In a small spur-gear differential, each output shaft needs a gear that takes its torque from the planets. Axial positions count from the differential's mid-plane.

- Shaft: a 4 mm square from 2.6 mm to a shoulder at 6.6 mm. An M2.5 screw with a 5 mm head closes its end.
- Its own two planets: 14 teeth, module 0.6, 20°, centres 10.2 mm from the axis, toothed over the square's whole length.
- The other side's two planets, on the same radius: their teeth reach up to 2.0 mm on this side, and beyond that they have 6 mm hubs. They must not be touched.
- Housing bore: 14 mm.
- Peak torque 0.65 N m, in grease; it turns slowly, in corners only.
- 50 a year.

The centre distance settles the teeth: 2 × 10.2 / 0.6 − 14 = 20. The tips are then 13.2 mm across, which clears the 14 mm bore and passes the other planets' hubs by 10.2 − 6.6 − 3 = 0.6 mm.

The gear is 4 mm wide, the full length of the square. Its inner face stays 0.6 mm from the other planets' teeth, and the screw's head keeps it against the shoulder.

Each of two planets pushes with 0.65 / 0.006 / 2 = 54 N. At the tooth root that is 54 / (4 × 0.6 × 0.32) = 70 MPa, easy for 42CrMo4 steel. The steel is there for the square as well, whose flats carry the whole torque over 4 mm.

The blank is turned, the 4.05 mm square broached, the teeth hobbed, and the gear blackened. Between the square's corners and the tooth roots 2.4 mm remain.

CAD program (CadQuery, mm):

```python
"""Sun gear."""

import math
import cadquery as cq

PLANET_M = 0.6
SUN_Z = 20
BACKLASH = 0.06
DIFF_W = 6.7
SUN_W = 4
SQUARE = 4


def polar(r, angle, about=(0, 0)):
    return (about[0] + r * math.cos(math.radians(angle)), about[1] + r * math.sin(math.radians(angle)))


def tooth_gap(module, count, z0, z1):
    """The gap after the tooth that stands on the x axis of a 20 degree involute gear."""
    pitch = module * count / 2
    base, tip, foot = pitch * math.cos(math.radians(20)), pitch + module + 0.2, pitch - 1.25 * module
    involute = lambda r: math.degrees(math.tan(a := math.acos(min(base / r, 1))) - a)
    half = lambda r: math.degrees((math.pi * module / 2 + BACKLASH) / 2 / pitch) - involute(pitch) + involute(r)
    flank = lambda r, s: polar(r, 180 / count + s * half(r))
    middle = (base + tip) / 2
    return (
        cq.Workplane("XY", origin=(0, 0, z0))
        .moveTo(*flank(foot, -1))
        .lineTo(*flank(base, -1))
        .threePointArc(flank(middle, -1), flank(tip, -1))
        .lineTo(*flank(tip, 1))
        .threePointArc(flank(middle, 1), flank(base, 1))
        .lineTo(*flank(foot, 1))
        .close()
        .extrude(z1 - z0)
    )


def tip_r(module, count):
    return module * (count / 2 + 1)


def gear(module, count, z0, z1):
    """A round blank that is cut into teeth between z0 and z1."""
    part = cq.Workplane("XY", origin=(0, 0, z0)).circle(tip_r(module, count)).extrude(z1 - z0)
    gap = tooth_gap(module, count, z0, z1)
    for i in range(count):
        part = part.cut(gap.rotate((0, 0, 0), (0, 0, 1), i * 360 / count))
    return part


SUN_FACE = DIFF_W - 0.1


def make_sun_gear():
    return gear(PLANET_M, SUN_Z, SUN_FACE - SUN_W, SUN_FACE).cut(
        cq.Workplane("XY").box(SQUARE + 0.05, SQUARE + 0.05, 2 * DIFF_W)
    )


result = make_sun_gear()
```
